Two springs turn a rover's bogie through this lever, which also stops the bogie's roll. It sits without play on a shaft hexagon, 22 mm across flats and 16 mm long, whose corners are turned to 23.95 mm diameter; the upper one has a 5.2 mm notch centred 13 mm above the axis. Measured from that axis, the springs press on both sides 56 mm below it; they are 18 mm outside, 12 inside, 32 long as fitted, and their far seats are 74 mm apart. Two 14 mm rubber buffers stand at 92 mm radius, 27.5° either side of straight down, and must stop the lever at 20°. The drive's peak of 37 Nm can press it onto a buffer. Around the shaft it turns inside a 56 mm bore. Four a year.

Springs of 32 mm between seats 74 mm apart leave 10 mm for the arm's width. With that width the flank meets the buffers at exactly 20°. The arm runs to 97 mm, past the buffers' centres.

Any play at the hexagon would show up as play in the springs, so the hub is slit by 3 mm and pinched by an M5 screw. The screw crosses 13 mm above the axis, in the shaft's notch, and so locks the lever endways too. The lugs' corners lie 24.6 mm from the axis and clear the 56 mm bore.

The corners of the lever's hexagon have a radius of 2.5 mm. One of 4 mm would foul the edges of the shaft's turned corners by 0.03 mm. One of 3 mm would clear them by 0.023 mm as the lever slides on, but the pinch closes a gap of 0.025 mm at each flat, so the edges would bear before the flats. At 2.5 mm the lever's flats reach nearly 0.2 mm past those edges, and the shaft's flats bear over their whole width.

A 10 mm cross hole takes a pin that centres both springs. It leaves 6 of the 16 mm thickness. There 402 N at the buffer gives 402 × 36 / 100 = 145 MPa, which 7075-T6 bears with plenty in hand. It is milled from a block, with the cross holes drilled before the hexagon and the slit are cut, so that the drill meets solid metal.

The part in CadQuery (millimetres):

```python
"""Bogie lever."""

import math
import cadquery as cq

PLAY = 0.05
TIGHT = 0.02
DRIVE_Y = 50
FLANGE_TO = 64
YOKE_PILOT = 2
YOKE_L = 50
YOKE_Y = DRIVE_Y + FLANGE_TO
CARRIER_Y = YOKE_Y + YOKE_L
LEVER_T = 16
LEVER_W = 10
LEVER_HUB = 37
SPRING_ARM = 56
BUFFER_ARM = 92
LEVER_Y = CARRIER_Y - YOKE_PILOT - 1 - LEVER_T
HEXAGON = 22
HEXAGON_R = 2.5  # leaves flats that reach past the edges of the shaft's turned corners
SLIT = 3
PINCH_Y = 13
PINCH_SEAT = 10.5
PINCH_LUGS = (30, 39)
CLEAR = {2: 2.4, 2.5: 2.9, 3: 3.4, 4: 4.5, 5: 5.5}  # ISO 273 clearance holes


def hexagon(plane, across, r, height, turned=0):
    return (
        plane.polygon(6, across / math.cos(math.pi / 6))
        .extrude(height)
        .edges("|Z")
        .fillet(r)
        .rotate((0, 0, 0), (0, 0, 1), turned)
    )


def make_bogie_lever():
    """A hexagon carries its torque, and a screw across the slit takes up the play. Its tip meets the bulkhead's buffers at the ends of the bogie's range, whatever the springs' twist. The shaft's axis is z, and y points up; the lever lies from z = 145 to 161, its place along the shaft in the rover."""
    plan = cq.Workplane("XY", origin=(0, 0, LEVER_Y))
    arm_l = BUFFER_ARM + 5
    lug_h = PINCH_LUGS[1] / 2
    arm = plan.moveTo(0, -arm_l / 2).rect(LEVER_W, arm_l).extrude(LEVER_T)
    lugs = plan.moveTo(0, lug_h / 2).rect(PINCH_LUGS[0], lug_h).extrude(LEVER_T)
    slit = plan.moveTo(0, LEVER_HUB / 2).rect(SLIT, LEVER_HUB).extrude(LEVER_T)

    lever = (
        plan.circle(LEVER_HUB / 2)
        .extrude(LEVER_T)
        .union(arm)
        .union(lugs)
        .edges("|Z")
        .filter(lambda e: 10 < abs(e.Center().y) < LEVER_HUB / 2)
        .fillet(7)
        .cut(hexagon(plan, HEXAGON + PLAY, HEXAGON_R, LEVER_T, 30))
        .cut(slit)
    )

    pinch_screw = cq.Workplane("YZ", origin=(PINCH_SEAT, PINCH_Y, LEVER_Y + LEVER_T / 2))
    spring_pin = cq.Workplane("YZ", origin=(0, -SPRING_ARM, LEVER_Y + LEVER_T / 2))
    return (
        lever.cut(pinch_screw.circle(9.5 / 2).extrude(LEVER_HUB / 2))
        .cut(pinch_screw.circle(CLEAR[5] / 2).extrude(-PINCH_SEAT))
        .cut(pinch_screw.circle(5 / 2).extrude(-LEVER_HUB))
        .cut(spring_pin.circle((10 - TIGHT) / 2).extrude(LEVER_W / 2, both=True))
    )


result = make_bogie_lever()
```
